A small motor with a steel can stands with its rear face on a servo's control board. This part keeps the can off the copper.

Measured from the motor's axis:
- Motor face: ø12 mm, cut by two flats 10 mm apart.
- Rear boss: ø4 mm, 0.5 mm high, which enters a 4.5 mm hole in the board.
- Two solder tags, 0.8 x 0.2 mm, 4.2 mm to each side along the flats. They pass through 1.1 mm holes in the board.

Also required:
- At most 0.15 mm of height between motor and board.
- 6 V supply; the motor gets warm, and the tags are soldered with the part in place.
- It must stay put while the board is fitted over the tags.
- 50,000 a year.

At 6 V any sound film insulates, so handling and height decide. Self-adhesive polyester film, 0.1 mm thick, fits the height, stands brief soldering nearby and stays on the board during assembly. A steel-rule die cuts outline and holes in one stroke, which keeps them true to each other.

The outline is a 12 x 10 mm rectangle with its corners cut by 2.6 mm and rounded. It follows the motor's face within a few tenths using simple die edges.

The middle hole is 4.5 mm, the same as the board's, so the ø4 boss drops through both. The tag holes are 1.5 mm, wider than the board's 1.1 mm, so that a slightly misplaced pad does not cover a solder hole. Between boss hole and tag hole 1.2 mm of film remains, enough to handle without tearing.

The part in FreeCAD (millimetres):

```python
"""Insulating pad."""

import FreeCAD as App
import Part
from FreeCAD import Vector

PAD_CORNER, PAD_T, PAD_R, PAD_TAG_D = 2.6, 0.1, 1, 1.5
MOTOR_D = 12
MOTOR_FLATS = 10
BOSS_HOLE_D = 4.5  # the motor's rear boss stands in pad and board
TAG_X = 4.2


def make_insulating_pad():
    """It covers the motor's rear face."""
    x, y = MOTOR_D / 2, MOTOR_FLATS / 2
    points = [
        Vector(x, -y + PAD_CORNER, 0),
        Vector(x, y - PAD_CORNER, 0),
        Vector(x - PAD_CORNER, y, 0),
        Vector(-x + PAD_CORNER, y, 0),
        Vector(-x, y - PAD_CORNER, 0),
        Vector(-x, -y + PAD_CORNER, 0),
        Vector(-x + PAD_CORNER, -y, 0),
        Vector(x - PAD_CORNER, -y, 0),
    ]
    plan = Part.Face(Part.makePolygon(points + points[:1]))
    pad = plan.extrude(Vector(0, 0, PAD_T))
    corners = [e for e in pad.Edges
               if abs(e.Vertexes[0].Z - e.Vertexes[-1].Z) > PAD_T / 2]
    pad = pad.makeFillet(PAD_R, corners)

    holes = [Part.makeCylinder(BOSS_HOLE_D / 2, PAD_T)]
    for tag_x in (-TAG_X, TAG_X):
        holes.append(Part.makeCylinder(PAD_TAG_D / 2, PAD_T, Vector(tag_x, 0, 0)))
    return pad.cut(holes)


result = make_insulating_pad()
Part.show(result)
```
